Behind a hatch in a robot's earthed aluminium forearm lie the plugs of its wrist wiring, with motor lines at up to 400 V. The lid you are to design keeps splashes and welding dust off them and comes off with a hand tool. The hatch is about 101 × 49 mm, in the middle of a flat milled pad of about 125 × 73 mm. Four M4 threads, 9 mm deep, stand at the corners of a 110 × 55 mm rectangle about the same centre. A foam gasket lies between, squeezed to 1 mm on a hard steel washer, 8 mm across, at each screw. The lid moves with the arm, so it should be light. 1,500 robots a year take one each.

The gasket only seals if the lid stays flat between screws 110 mm apart, so stiffness sets the thickness. I take 3 mm of 5052 aluminium; at 2 mm the same sheet would bow (3/2)³ = 3.4 times as far. Steel would be stiffer, but nearly three times as heavy at the same thickness on a moving arm.

The lid is 124 × 72 mm, about 0.5 mm inside the pad's edge all round, so no rim stands out to catch on things. It overlaps the hatch by more than 11 mm. The four holes are 4.5 mm, which leaves room for small errors in the threads' places. They lie at least 7 mm from the edges, enough for a button head of 7.6 mm.

A flat plate with four holes is laser cut, tumbled to take off its sharp edges, and powder coated against spatter. The underside is masked in a 10 mm circle round each hole, so that the steel washers join bare lid to milled pad. Coated all over, the lid would have no sure earth, and a loose 400 V wire could make it live. Its corners have a 6 mm radius.

CAD program (build123d, mm):

```python
"""Hatch cover, its underside on z = 0. The hatch's centre is at x = 175, y = 20; x runs along the forearm from the elbow's axis."""

from collections import namedtuple
from build123d import *

FOREARM_Z = 20
CLEAR = {3: 3.4, 4: 4.5, 5: 5.5, 6: 6.6, 8: 9, 16: 18}
PLATE_THICK = 3
ARM_HATCH = (175, 124, 72)
WAY = {"+X": Vector(1, 0, 0), "-X": Vector(-1, 0, 0), "+Y": Vector(0, 1, 0), "-Y": Vector(0, -1, 0), "+Z": Vector(0, 0, 1), "-Z": Vector(0, 0, -1)}


def seat(at, way="+Z", across=None):
    """A place whose z points along way."""
    z = WAY[way] if isinstance(way, str) else Vector(way).normalized()
    x = WAY[across] if across else WAY["+Y"] if abs(z.X) > 0.9 else WAY["+X"]
    return Plane(at, x_dir=x - z * x.dot(z), z_dir=z).location


def spot(place, x=0, y=0, z=0):
    return tuple((place * Pos(x, y, z)).position)


def corners(wide, high, at=(0, 0, 0), way="+Z"):
    return [spot(seat(at, way), u * wide / 2, v * high / 2, 0) for u in (-1, 1) for v in (-1, 1)]


def outline(points, blend=0):
    """A polygon; a third number on a point rounds that corner."""
    flat = [tuple(p[:2]) for p in points]
    turn = sum(a[0] * b[1] - a[1] * b[0] for a, b in zip(flat, flat[1:] + flat[:1]))
    with BuildSketch() as shape:
        Polygon(*(flat if turn > 0 else flat[::-1]), align=None)
        for p in points:
            if radius := p[2] if len(p) > 2 else blend:
                fillet(shape.vertices().sort_by_distance((*p[:2], 0))[0], radius)
    return shape.sketch


def oblong(u0, u1, v0, v1, blend=0):
    return outline([(u0, v0), (u1, v0), (u1, v1), (u0, v1)], blend)


def turned(profile, place=Location()):
    """A profile of (r, z) revolved about the z of place."""
    with BuildPart() as solid:
        revolve(Plane.XZ * outline(profile), Axis.Z)
    return solid.part.solid().moved(place)


def band(bore, d, z0, z1, place=Location()):
    return turned([(bore / 2, z0), (d / 2, z0), (d / 2, z1), (bore / 2, z1)], place)


def pierce(spots, d, z0, z1):
    add([band(0, d, z0, z1, Pos(x, y)) for x, y, *_ in spots], mode=Mode.SUBTRACT)


def flat_piece(shape, thick, holes=(), windows=()):
    """A piece of sheet on z = 0. holes: (spots, diameter)."""
    with BuildPart() as sheet:
        extrude(shape, thick)
        for window in windows:
            extrude(window, thick, mode=Mode.SUBTRACT)
        for spots, d in holes:
            pierce(spots, d, 0, thick)
    return sheet.part


def hatch_outline(hatch, inset=0, blend=6):
    x, length, high = hatch
    return oblong(x - length / 2 + inset, x + length / 2 - inset, FOREARM_Z - high / 2 + inset, FOREARM_Z + high / 2 - inset, blend)


def hatch_screws(hatch):
    x, length, high = hatch
    return [(u, v) for u, v, _ in corners(length - 14, high - 17, (x, FOREARM_Z, 0))]


Flat = namedtuple("Flat", "shape thick holes windows threads", defaults=[(), ()])
HATCH_COVER = Flat(hatch_outline(ARM_HATCH), PLATE_THICK, [(hatch_screws(ARM_HATCH), CLEAR[4])])
flat = HATCH_COVER

result = flat_piece(flat.shape, flat.thick, [*flat.holes, *flat.threads], flat.windows)
```
